Base plate for a loader's welded column, 20 a year. It lies on a flat carriage. Origin: the column's middle along the travel, 21.5 mm in front of its front wall; x along the travel, y to the rear.

Column walls stand on it: front at y = 21.5, back's outer face at y = 310, and two inner webs at x = ±115, between which the front is open. The column's side plates run down past its ends, their inner faces at x = ±299. M16 bolts enter the carriage at (±205, -8), (±262, -8), (±70, 338) and (±200, 338); 12 mm dowels stand at (±90, -15).

Keep clear:
- a drive opening, 112 x 130, centred on (-58, 81); the motor leaves forward, its 19 mm shaft on x = -65
- a hex key from behind at x = -51.5, to y = 233
- 25 mm washers at x = -157 and 27, y = 61 and 125
- 16 mm screw heads at x = ±204 and ±266, y = 169 and 251
- sensor screws at (0, 4) and (0, -16)
- a 60 mm cable hole at (-222, 90).

The arm tips the column forward with 4.3 kN m.

The tipping moment pulls on the rear bolts. From the front edge at y = -32 to their row is 370 mm, so they share about 12 kN. They sit 28 mm behind the back wall. Each pulls with 3 kN on a strip about 80 mm wide, its head and 28 mm to either side, and 12.7 mm of mild steel bends there to only about 39 MPa. The thickness also gives the walls a stiff base to be welded to.

The plate is laser-cut, which makes its many openings cheap. A 24 mm slot runs from the front edge into the drive opening, so the motor's shaft can leave forward without lifting the column. A long slot behind the opening admits the hex key.

Holes of 32 mm clear the washers and 22 mm ones the screw heads, so drive and carriage screws can be reached with the column standing. The dowel holes are drilled after welding, when the plate has stopped moving, and have 0.3 mm of play. The rear corners are cut off beyond the outer bolts.

CAD program (build123d, mm):

```python
"""Column foot."""

from math import radians, tan
from build123d import *

T13 = 12.7
CLEAR = {3: 3.4, 4: 4.5, 5: 5.5, 6: 6.6, 8: 9, 10: 11, 12: 13.5, 16: 17.5}


def grid(dx, dy, x=0, y=0):
    """The four corners of a pattern dx by dy about (x, y)."""
    return [(x + i * dx / 2, y + j * dy / 2) for i in (-1, 1) for j in (-1, 1)]


def row(count, pitch, middle=0):
    return [middle + (i - (count - 1) / 2) * pitch for i in range(count)]


MODULE = 2
PINION_TEETH = 30
GAUGE = 420
BEAM_W = 76.2
BEAM_IN = (GAUGE - BEAM_W) / 2
SEAT_W = 50.8
RACK_Y = BEAM_IN - SEAT_W + MODULE
FLAG_Y = -6
BLOCK35 = (100, 112, 48, (82, 62), 10, 16)
CARRIAGE_BACK = 365
TRAVEL_BLOCKS = grid(470, GAUGE)
TRAVEL_BLOCK_SCREWS = [p for x, y in TRAVEL_BLOCKS for p in grid(*BLOCK35[3][::-1], x, y)]
PINION_R = MODULE * PINION_TEETH / 2
DRIVE_X, DRIVE_Y = -65, RACK_Y - PINION_R
DRIVE_SHIFT = 24  # toward the front, to clear the rack when the drive is let down
DRIVE_WINDOW = (112, 106 + DRIVE_SHIFT, 10, DRIVE_X + 7, DRIVE_Y - DRIVE_SHIFT / 2)
CRADLE_W = 130
CRADLE_SCREWS = grid(CRADLE_W + 54, 64)
SUN_CLAMP = (13.5, 11)
RISER, RISER_D = (-222, 90), 60  # where the cables climb into the column
COLUMN_H, COLUMN_TOP_HALF, COLUMN_LEAN = 1258, 189, 5
BACK_Y = 310
TOE_Y = -40
COLUMN_BOLTS = [(s * x, y) for s in (-1, 1) for x, y in ((205, -8), (262, -8), (70, 338), (200, 338))]
COLUMN_DOWELS = [(x, -15) for x in row(2, 180)]
DOWEL_PLAY = 12.3
BASE = (Align.CENTER, Align.CENTER, Align.MIN)


def outline(*corners):
    """A closed sketch through corners (x, y) or (x, y, radius)."""
    with BuildSketch() as sketch:
        Polygon(*[c[:2] for c in corners], align=None)
        for x, y, radius in (c for c in corners if len(c) == 3):
            fillet(sketch.vertices().sort_by_distance((x, y, 0))[0], radius)
    return sketch.sketch


def both_sides(*corners):
    """Corners of the right half, bottom to top, and their mirror images."""
    return [*corners, *[(-c[0], *c[1:]) for c in reversed(corners)]]


def oblong(w, h, radius=0, x=0, y=0):
    return outline(*[(x + i * w / 2, y + j * h / 2, radius)[:3 if radius else 2] for i, j in ((-1, -1), (1, -1), (1, 1), (-1, 1))])


def slot(length, w, x, y, angle=90):
    with BuildSketch() as sketch:
        with Locations((x, y)):
            SlotOverall(length, w, rotation=angle)
    return sketch.sketch


def pad(sketch, height, start=0, plane=Plane.XY, mode=Mode.ADD):
    extrude(plane.offset(start).location * sketch, height, dir=plane.z_dir, mode=mode)


def pocket(sketch, height, start=0, plane=Plane.XY):
    pad(sketch, height, start, plane, Mode.SUBTRACT)


def posts(points, d, height, start=0, plane=Plane.XY, mode=Mode.ADD):
    with Locations(*[plane.offset(start).location * Pos(*p) for p in points]):
        Cylinder(d / 2, height, align=BASE, mode=mode)


def holes(points, d, height, start=0, plane=Plane.XY):
    posts(points, d, height, start, plane, Mode.SUBTRACT)


def column_half(h):
    """Half the width inside the leaning side plates at that height."""
    return COLUMN_TOP_HALF + (COLUMN_H - h) * tan(radians(COLUMN_LEAN))


half = column_half(0)
with BuildPart() as foot:
    pad(outline(*both_sides((half, TOE_Y + 8), (half, BACK_Y), (half - 62, CARRIAGE_BACK, 10))), T13)
    pocket(oblong(*DRIVE_WINDOW), T13)
    pocket(oblong(24, 2 * (DRIVE_Y - DRIVE_SHIFT - TOE_Y), x=DRIVE_X, y=TOE_Y), T13)  # the travel motor's shaft leaves through here
    pocket(slot(110, 16, DRIVE_X + SUN_CLAMP[0], DRIVE_Y + 85), T13)  # for the key to the travel motor's clamp
    pocket(slot(38, 18, 0, FLAG_Y), T13)  # over the travel sensor's screws
    holes([RISER], RISER_D, T13)
    holes([(DRIVE_X + x, DRIVE_Y + y) for x, y in CRADLE_SCREWS], 32, T13)
    holes([p for p in TRAVEL_BLOCK_SCREWS if p[1] > 0], 22, T13)
    holes(COLUMN_BOLTS, CLEAR[16], T13)
    holes(COLUMN_DOWELS, DOWEL_PLAY, T13)

result = foot.part
```
